Please close the underside of the wrist drum on our plate-handling robot. The drum is hollow, and its cables would otherwise show beside the tool plate.

From the drum's axis: the drum's end has a recess 71 mm in diameter and 2 mm deep, with a 1 mm ledge and two screw bosses level with its floor. The tool plate, 76 x 35 x 6 mm, lies across the drum's end and is longer than the drum is wide. Four M3 screws at (±29.5, ±7) pull it up through your piece into the bosses. Two 3 mm pins at (-29.5, 0) and (31.5, 0) pass through as well; they alone locate the tool plate. A connector's collar, 15 mm across, stands in the centre.

The tool's 12 N hangs on the screws, so your piece is only clamped. White, wiped in use, 100 a year.

All it has to do is fill a shallow recess and let seven things through, so it is a flat blank: laser-cut from 2 mm 5052-H32 sheet and painted white. Nothing on it needs a cutter.

The sheet's thickness equals the recess's depth. Thinner, and the tool plate would bear only on the drum's rim; thicker, and it would stand off the rim. Paint on both faces adds about 0.1 mm, so the tool plate does stand off by about that much. This does no harm: the plate then rests on the disc right over the bosses, where its screws pull.

The disc is 70.6 mm across, 0.2 mm clear all round, which leaves room for paint. The middle hole is 17 mm, 1 mm clear of the connector's collar.

Screws and pins all get 3.4 mm holes. Round the 3 mm pins that leaves 0.2 mm on each side, so the disc can't fight them over the tool plate's position. The outermost pin hole still has 35.3 - 31.5 - 1.7 = 2.1 mm of metal to the edge.

The part in CadQuery (millimetres):

```python
"""Wrist disc."""

import cadquery as cq


def both(*points):
    return [(x, side * y) for x, y in points for side in (1, -1)]


CLEAR = {2: 2.4, 2.5: 2.9, 3: 3.4, 4: 4.5, 5: 5.5, 6: 6.6, 8: 9}
WRIST_R = 37
DISC_HOLE_R = 8.5
DISC_T = 2
MOUNT_SCREWS = both((-29.5, 7), (29.5, 7))
MOUNT_DOWELS = [(-29.5, 0), (31.5, 0)]

DISC_R = WRIST_R - 1.5

disc = (
    cq.Workplane("XY")
    .circle(DISC_R - 0.2)
    .circle(DISC_HOLE_R)
    .extrude(DISC_T)
    .pushPoints(MOUNT_SCREWS + MOUNT_DOWELS)
    .circle(CLEAR[3] / 2)
    .cutThruAll()
)

result = disc
```
